This is the fixed part of a direct-drive rotor motor on a spraying drone: it holds the windings and the shaft's bearings. Datum: rotor axis, z = 0 at the mounting face.

- Below: a cradle with a 32.1 mm pilot hole, 2.5 deep, and M5 screws at x ±13, y ±30.
- Bearings: two, 15 x 32 x 9 mm, at z 3 to 12 and z 39 to 48, with a spacer between their outer rings.
- Stator: bore 40 mm, z 24 to 49, bonded on. Its coils reach down to z 18. It is 118 mm outside and runs 0.5 mm inside the magnets.
- Rotating bell: 139 mm outside, lower edge at z 12.
- Loads: 400 N of lift, pulling the bearings' outer rings upward; 26 N m on the stator.
- The windings need cooling air. Mist and washing.
- 4,000 a year.

With only 0.5 mm between stator and magnets, the stator's seat and the bearings must share one axis. I die-cast the base in A380 and turn both in one chucking.

A central tube does both jobs. Outside, it is 39.94 mm across, which leaves a thin film for the adhesive, and a shoulder at z 24 sets the stator's height. Inside, it is bored to 32 mm for both bearings. That leaves a wall of about 4 mm.

The lift pulls the bearings up and out of the tube, so a groove just above the upper one takes a circlip. A lip under the lower one closes the stack.

The foot is a 3 mm floor with eight ribs and a rim 10 mm high, which ends 2 mm below the turning bell. Eight windows between the ribs let air up to the coils. The four screws stand 32.7 mm from the axis, so the torque asks 26 / (4 × 0.0327) = 199 N of each. A 32 mm spigot centres the base on the cradle.

CAD program (build123d, mm):

```python
"""Motor base. Carries the stator outside its tube and both bearings inside. raw gives the casting."""

import math
from build123d import *

DRAFT = 1
CAST_DRAFT = 1.5
STOCK = 0.7
MOTOR_BEARING = (15, 20.4, 32, 9)
MOTOR_D = 139
RIM_H = 10
BOND = 0.06
MOTOR_SCREWS = [(x, y) for x in (-13, 13) for y in (-30, 30)]
PILOT_D, TUBE_TOP, BEARING_Z = 32, 53, (3, 39)
STATOR_BORE = 40
STATOR_Z = 24
CUT, KEEP = Mode.SUBTRACT, Mode.INTERSECT


def tan(angle):
    return math.tan(math.radians(angle))


def outline(corners, r=0, inset=0):
    """A face through corners (x, y) or (x, y, radius), rounded by r and drawn in by inset."""
    if sum(a[0] * b[1] - a[1] * b[0] for a, b in zip(corners, corners[1:] + corners[:1])) < 0:
        corners = corners[::-1]
    points, turns = [Vector(*c[:2]) for c in corners], []
    for k, p in enumerate(points):
        a, b = (p - points[k - 1]).normalized(), (points[(k + 1) % len(points)] - p).normalized()
        half = math.atan2(a.cross(b).Z, a.dot(b)) / 2
        inward = Vector(0, 0, 1).cross(a + b).normalized()
        p += inward * inset / math.cos(half)
        radius = corners[k][2] if len(corners[k]) > 2 else r
        radius = radius and max(radius - inset * math.copysign(1, half), 1.5)
        run, bulge = radius * abs(math.tan(half)), math.copysign(radius / math.cos(half) - radius, half)
        turns.append((p - a * run, p + inward * bulge, p + b * run))
    edges = []
    for turn, following in zip(turns, turns[1:] + turns[:1]):
        if turn[0] != turn[2]:
            edges.append(Edge.make_three_point_arc(*turn))
        if turn[2] != following[0]:
            edges.append(Edge.make_line(turn[2], following[0]))
    return Face(Wire(edges))


def oblong(w, h, x=0, y=0):
    return [(x - w / 2, y - h / 2), (x + w / 2, y - h / 2), (x + w / 2, y + h / 2), (x - w / 2, y + h / 2)]


def rect(w, h, r=0, x=0, y=0):
    return outline(oblong(w, h, x, y), r)


def pad(face, z0, z1, draft=DRAFT, edge=0, bevel=0, mode=Mode.ADD):
    """Extrudes a face from z0 to z1, narrowing by the draft; the far edge is rounded or bevelled."""
    way = math.copysign(1, z1 - z0)
    solid = Solid.extrude(Pos(0, 0, z0) * face, (0, 0, z1 - z0))
    if draft:
        solid = solid.draft([f for f in solid.faces() if abs(f.normal_at().Z) < 0.5], Plane((0, 0, z0), z_dir=(0, 0, way)), draft)
    far = solid.faces().sort_by(Axis.Z)[-1 if way > 0 else 0].edges()
    add(solid.fillet(edge, far) if edge else solid.chamfer(bevel, None, far) if bevel else solid, mode=mode)


def turned(profile, mode=Mode.ADD):
    """Revolves corners (radius, z) about z."""
    add(Solid.revolve(Plane.XZ * outline(profile), 360, Axis.Z), mode=mode)


def post(d, z0, z1, draft=0, mode=Mode.ADD):
    """A round boss, d across at z0, narrowing toward z1 by the draft."""
    turned([(0, z0), (d / 2, z0), (d / 2 - abs(z1 - z0) * tan(draft), z1), (0, z1)], mode)


def bore(d, z0, z1, draft=0):
    post(d, z0, z1, draft, CUT)


def cooling_windows(inner, outer, z0, z1, count=6, start=0):
    spread = tan(180 / count - 9)
    with PolarLocations(0, count, start):
        pad(outline([(inner, -inner * spread), (outer, -outer * spread), (outer, outer * spread), (inner, inner * spread)], 4), z0, z1, 3, mode=CUT)


raw = False

r, seat, floor = MOTOR_D / 2, MOTOR_BEARING[2] / 2, 3
tube, groove = (STATOR_BORE - BOND) / 2, BEARING_Z[1] + MOTOR_BEARING[3]
with BuildPart() as base:
    turned([(13.3, -2 - STOCK), (PILOT_D / 2 + 0.5, -2 - STOCK), (PILOT_D / 2 + 0.7, -STOCK), (r + 0.8, -STOCK), (r + 0.4, RIM_H), (r - 2, RIM_H), (r - 2.4, floor, 1),
            (21.8, floor, 2), (21.2, STATOR_Z + 0.5), (20.8, STATOR_Z + 0.5), (20.3, TUBE_TOP), (seat - 0.3, TUBE_TOP), (seat - 1.2, BEARING_Z[0] + 0.5), (13, BEARING_Z[0] + 0.5)])
    with PolarLocations(44, 8, 22.5):  # ribs
        pad(rect(48, 2.6), floor, RIM_H - 1, 3)
    with Locations(MOTOR_SCREWS):
        post(11, floor, RIM_H + 1, 3)
        bore(4, RIM_H + 1, -STOCK, CAST_DRAFT)
    cooling_windows(42, 64, floor, -STOCK, 8)
    if not raw:
        turned([(0, -2), (PILOT_D / 2, -2), (PILOT_D / 2, 0), (r, 0), (r, STATOR_Z), (tube, STATOR_Z), (tube, TUBE_TOP - 0.5), (tube - 0.5, TUBE_TOP), (0, TUBE_TOP)], KEEP)
        turned([(0, BEARING_Z[0]), (seat, BEARING_Z[0]), (seat, TUBE_TOP - 0.5), (seat + 0.5, TUBE_TOP), (0, TUBE_TOP)], CUT)  # H7 for two 6002
        bore(33.7, groove, groove + 1.3)  # DIN 472 groove
        with Locations(MOTOR_SCREWS):
            bore(5, -1, RIM_H + 2)

result = base.part
```
